Two rubber mounts carry the rear of an engine and alternator, and above each the alternator's frame needs a sole, which makes 600 a year. The mount has a flat top of 84 mm diameter with an M16 thread in its middle; two upright steel ribs, 12 mm thick and 134 mm long, stand on the sole with their middles 80 mm to either side of that thread. Each mount bears 965 kg, with knocks in transport on top, and one of the two soles must also take an earth strap with an M10 lug, bolted on from above.

The sole spans the gap between the ribs and is loaded in its middle, so I treat it as a beam. The load is 9.5 kN and the span 160 mm, which gives 380 N m. A mild steel plate 150 mm wide and 20 mm thick, less its 17.5 mm bolt hole, then sees 380,000 / (132.5 × 20² / 6) = 43 MPa. That is about a fifth of its yield and leaves room for knocks.

It is laser cut to 240 × 150 mm. This leaves 8 mm beyond the ribs' ends and 34 mm outside their faces for the welds.

The earth strap's M10 thread is tapped straight into the plate, 45 mm from the middle both ways. There it lies between the ribs, clear of the M16 bolt's head and outside the mount's top, so a long bolt cannot press on the mount. Both plates get the thread, so there is only one part to stock.

The model, in build123d:

```python
"""Foot plate."""

from build123d import *

CLEAR = {4: 4.5, 5: 5.5, 6: 6.6, 8: 9, 10: 11, 12: 13.5, 16: 17.5}
FOOT_L = 240
FOOT_W = 150
FOOT_T = 20
FOOT_EARTH_AT = (45, -45)
ADD = Mode.ADD
CUT = Mode.SUBTRACT
ALONG = {"X": (1, 0, 0), "Y": (0, 1, 0), "Z": (0, 0, 1)}


def across(axis, at):
    return {"X": Plane.YZ.offset(at), "Y": Plane.XZ.offset(-at), "Z": Plane.XY.offset(at)}[axis]


def push(sketch, axis, start, end, mode=ADD):
    """Extrudes a section along an axis."""
    extrude(across(axis, min(start, end)) * sketch, amount=abs(end - start), dir=ALONG[axis], mode=mode)


def pads(axis, start, end, size, places, radius=0, mode=ADD):
    """Like rectangles about their middles, extruded."""
    with BuildSketch(mode=Mode.PRIVATE) as sketch:
        with Locations(*places):
            RectangleRounded(*size, radius) if radius else Rectangle(*size)
    push(sketch.sketch, axis, start, end, mode)


def boss(axis, start, end, diameter, places=((0, 0),), bore=0, mode=ADD):
    with BuildSketch(mode=Mode.PRIVATE) as sketch:
        with Locations(*places):
            Circle(diameter / 2)
            if bore:
                Circle(bore / 2, mode=CUT)
    push(sketch.sketch, axis, start, end, mode)


def holes(axis, start, end, diameter, places=((0, 0),)):
    boss(axis, start, end, diameter, places, mode=CUT)


with BuildPart() as plate:
    pads("Z", 0, FOOT_T, (FOOT_L, FOOT_W), [(0, 0)], 10)
    holes("Z", 0, FOOT_T, CLEAR[16])
    holes("Z", 0, FOOT_T, 10, [FOOT_EARTH_AT])  # M10

result = plate.part
```
